Two 6 mm cables, two 4 mm vacuum tubes and a 3.2 mm earth wire pass up through the hollow shaft of a robot's shoulder reducer. That shaft has a 29 mm bore and spins at up to 1875 rpm, while the lines only twist by 165° either way, so something must keep them off it. The shaft's lower end lies 74 mm below the reducer's output face. On that face, which turns slowly with the arm, sits a flanged spool with a recess 33.2 mm wide and 2.5 mm deep in its underside and a 27 mm hole above. The air is clean and the lines should shed no dust. 150 are wanted each year.

The lines rub here, if gently, so I choose acetal, which is slippery and wears little. A thin tube with a collar is quick to turn from rod, and 150 a year would not repay a mould.

The outside is 28 mm, leaving 0.5 mm all round to the spinning shaft. A 1.5 mm wall then leaves a 25 mm bore for the five lines. The tube reaches 77 mm below the output face, 3 mm past the shaft's end, so no cable can touch its edge.

It hangs by a collar, 33 mm wide and 2.40 to 2.45 mm high, that lies in the spool's recess and is trapped there without screws. So it turns with the arm and not with the shaft. The collar is lower than the recess is deep, because at the full 2.5 mm one turned 0.05 mm high would stand that much proud and keep the spool from seating squarely on the reducer's face. With up to 0.1 mm of play in height and 0.1 mm at the side, the tube's lower end can then swing 0.1 × 77 / 33 + 0.1 = 0.33 mm, which still clears the shaft. The bore's ends are chamfered, 1 mm above and 0.7 mm below, where the lines bend over them.

The model, in CadQuery:

```python
"""Shoulder sleeve."""

import cadquery as cq

SHOULDER_GEAR = dict(high=30, bore=29, shaft_l=44)

SLEEVE_COLLAR = 2.5  # the depth of the spool's recess
COLLAR_PLAY = 0.075  # the collar is turned 2.40 to 2.45 high, so that the spool seats on the reducer
gear = SHOULDER_GEAR

out, low, top = gear["bore"] / 2 - 0.5, -gear["high"] - gear["shaft_l"] - 3, SLEEVE_COLLAR - COLLAR_PLAY
inner_edge, outer_edge = cq.selectors.RadiusNthSelector(0), cq.selectors.RadiusNthSelector(-1)

tube = (
    cq.Workplane("XZ")
    .polyline([(out - 1.5, low), (out, low), (out, 0), (out + 2.5, 0), (out + 2.5, top), (out - 1.5, top)])
    .close()
    .revolve(360, (0, 0), (0, 1))
    .faces("<Z").edges(inner_edge).chamfer(0.7)
    .faces("<Z").edges(outer_edge).chamfer(0.3)
    .faces(">Z").edges(outer_edge).chamfer(0.3)
    .faces(">Z").edges(inner_edge).chamfer(1)
)

result = tube
```
